Needed: 6,000 a year of the inboard half of a drive sprocket for a small rubber track. All positions are distances inboard from the track's middle plane.

1. Shaft: steel hexagon, 3 mm across flats, 106 mN m at stall.
2. Bearing: an ABS bush with its mouth at 13.5 mm, 7 mm deep, bore 6.6 mm narrowing to 6.44. It takes up to 18 N at stall and turns at about 131 rpm, dry and dusty.
3. Outboard half: meets this one at 2.5 mm, with a peg 2 mm thick and 1.5 mm long, 6 mm off the axis, that lines up the teeth.
4. Track: 14 links a turn, 7.54 mm pitch, belt 1.4 mm thick. Its edge lugs lie from 8.5 to 11 mm and are 3.6 mm long. Its guide horns need 1.7 mm free on each side of the middle plane.

A journal that turns dry in ABS decides the material: acetal slides on it, while ABS on ABS would gall. I mould the journal in one piece with the sprocket, 6.4 mm across and 5.5 mm deep in the bush, so 18 N gives 0.5 MPa.

Fourteen teeth at 7.54 mm give a pitch radius of 16.8 mm. The toothed ring is 2.2 mm thick and lies from 8.7 to 10.9 mm, in line with the lugs. A drum beside it carries the belt and stops at 2.5 mm, clear of the horns.

The hexagon bore is 7 mm long, including a cone at its mouth that leads the shaft in. Beyond that the bore is round and clears the shaft. The drum is hollow from inboard, with a 1.5 mm web and a 1.3 mm rim, so that it cools evenly.

The part in build123d (millimetres):

```python
"""Sprocket inner. z = 0 is the track's middle plane, and inboard is toward -z."""

from math import acos, atan2, cos, degrees, dist, pi, radians, sin
from build123d import *

WALL = 1.5
CORNER_R = 0.6
LINKS = 78
BELT_T = 1.4
PAD_H = 1.8
TRACK_X = 57.5
WHEEL_D = 30.6
WHEEL_GAP = 5
WHEEL_Z, WHEEL_PITCH = PAD_H + BELT_T + WHEEL_D / 2, 33
BOGIES = (-2 * WHEEL_PITCH, 0, 2 * WHEEL_PITCH)
IDLER, IDLER_D = (-107.5, 39), 28.6
SPROCKET = (131, 34.5)
SPROCKET_TEETH, RING_T, RING_OUT = 14, 2.2, 10.9
ROLLER_D = 15.5
ROLLER_Z = 50
BUSH_END = 44
JOURNAL_D = 6.4
SHAFT_AF = 3
SHAFT_PLAY = 0.1


def polar(r, angle, about=(0, 0)):
    return about[0] + r * cos(radians(angle)), about[1] + r * sin(radians(angle))


def outline(corners, radius=0, inset=0):
    """A polygon, drawn in by inset, with round corners."""
    with BuildSketch() as shape:
        Polygon(*corners, align=None)
        if inset:
            offset(amount=-inset, kind=Kind.INTERSECTION)
        if radius:
            fillet(shape.vertices(), radius)
    return shape.sketch


def turned(profile):
    """A half section of (r, z) points, ready to revolve about z."""
    return Plane.XZ * outline(profile)


def rounded(section, *corners):
    """A half section with the inside corners at these (r, z) rounded."""
    return fillet([section.vertices().sort_by_distance((r, 0, z))[0] for r, z in corners], CORNER_R)


def chain(runs):
    """A face inside a closed chain: each run is a point, or three points on an arc; straight lines join them."""
    edges = [Edge.make_three_point_arc(*run) for run in runs if len(run) == 3]
    edges += [Edge.make_line(a[-1], b[0]) for a, b in zip(runs, runs[1:] + runs[:1]) if dist(a[-1], b[0]) > 1e-6]
    face = Face(Wire(edges))
    return face if face.normal_at().Z > 0 else -face


def hexagon(across_flats):
    with BuildSketch() as shape:
        RegularPolygon(across_flats / 2, 6, major_radius=False)
    return shape.sketch


def hex_lead_in(z, way):
    """The cone that leads the output shaft into a hexagon bore, whose mouth is at z."""
    return turned([(0, z), (SHAFT_AF / 2 + 0.5, z), (SHAFT_AF / 2 - 0.1, z + 0.8 * way), (0, z + 0.8 * way)])


def track_way(sprocket_r, grip=0):
    """For each wheel that the belt's middle line turns on: centre, radius, and the angles at which it comes and leaves."""
    wheel_r, roller_r, end = (WHEEL_D + BELT_T) / 2, (ROLLER_D + BELT_T) / 2 - grip, BOGIES[-1] + WHEEL_PITCH / 2
    wheels = [(SPROCKET, sprocket_r - grip), ((BOGIES[-1], ROLLER_Z), roller_r), ((BOGIES[0], ROLLER_Z), roller_r),
              (IDLER, (IDLER_D + BELT_T) / 2 - grip), ((-end, WHEEL_Z), wheel_r), ((end, WHEEL_Z), wheel_r)]
    leaves = [degrees(atan2(b[1] - a[1], b[0] - a[0]) - acos((ra - rb) / dist(a, b)))
              for (a, ra), (b, rb) in zip(wheels, wheels[1:] + wheels[:1])]
    return [(c, r, leaves[k - 1], leaves[k - 1] + (leaves[k] - leaves[k - 1]) % 360) for k, (c, r) in enumerate(wheels)]


def track_runs(way):
    """Each wheel's arc and the straight after it, as lengths."""
    return [(r * radians(off - on), dist(polar(r, off, c), polar(after[1], off, after[0])))
            for (c, r, on, off), after in zip(way, way[1:] + way[:1])]


SPROCKET_R = 17  # pitch radius: it settles where the teeth and the stretched links have one pitch
for _ in range(5):
    TRACK_PITCH = sum(map(sum, track_runs(track_way(SPROCKET_R)))) / LINKS
    SPROCKET_R = SPROCKET_TEETH * TRACK_PITCH / (2 * pi)


def sprocket_ring():
    root, tip, step = SPROCKET_R - BELT_T / 2, SPROCKET_R + 2.7, 360 / SPROCKET_TEETH
    flank = [(root, 1.9), (SPROCKET_R + 0.4, 1.55), (tip, 0.55)]  # radius, half the tooth's width
    rise, fall = ([(r, way * degrees(w / r)) for r, w in flank[::-way]] for way in (-1, 1))
    tooth = [rise, fall, [fall[-1], (root, step / 2), (root, step - fall[-1][1])]]
    return chain([[polar(r, k * step + a) for r, a in run] for k in range(SPROCKET_TEETH) for run in tooth])


CLOCK_PEG = 6
HEX_GRIP = 7

ring, web, drum = RING_T - RING_OUT, -WHEEL_GAP / 2, SPROCKET_R - BELT_T / 2
shoulder, end, r = BUSH_END + 0.3 - TRACK_X, BUSH_END - 5.5 - TRACK_X, JOURNAL_D / 2
corners = [(drum - 1.45, web - WALL), (4.2, web - WALL)]
hollow = rounded(turned([(4.05, shoulder), (drum - 1.3, shoulder), (drum - 1.3, -RING_OUT), *corners]), *corners)
with BuildPart() as sprocket:
    extrude(Plane.XY.offset(-RING_OUT) * sprocket_ring(), amount=RING_T)
    revolve(turned([(0, ring), (drum - 0.02, ring), (drum - 0.1, web - 0.4), (drum - 0.5, web), (0, web)]), Axis.Z)
    revolve(turned([(0, web), (5, web), (5, shoulder), (r, shoulder), (r - 0.09, end + 0.4), (r - 0.4, end), (0, end)]), Axis.Z)
    revolve(hollow, Axis.Z, mode=Mode.SUBTRACT)
    with Locations((CLOCK_PEG, 0, web)):
        Cylinder(1.05, 2 * WALL, mode=Mode.SUBTRACT)
    extrude(hexagon(SHAFT_AF + SHAFT_PLAY), amount=end, mode=Mode.SUBTRACT)
    revolve(hex_lead_in(web, -1), Axis.Z, mode=Mode.SUBTRACT)
    revolve(turned([(0, web - HEX_GRIP), (1.82, web - HEX_GRIP), (1.98, end), (0, end)]), Axis.Z, mode=Mode.SUBTRACT)  # clears the shaft

result = sprocket.part
```
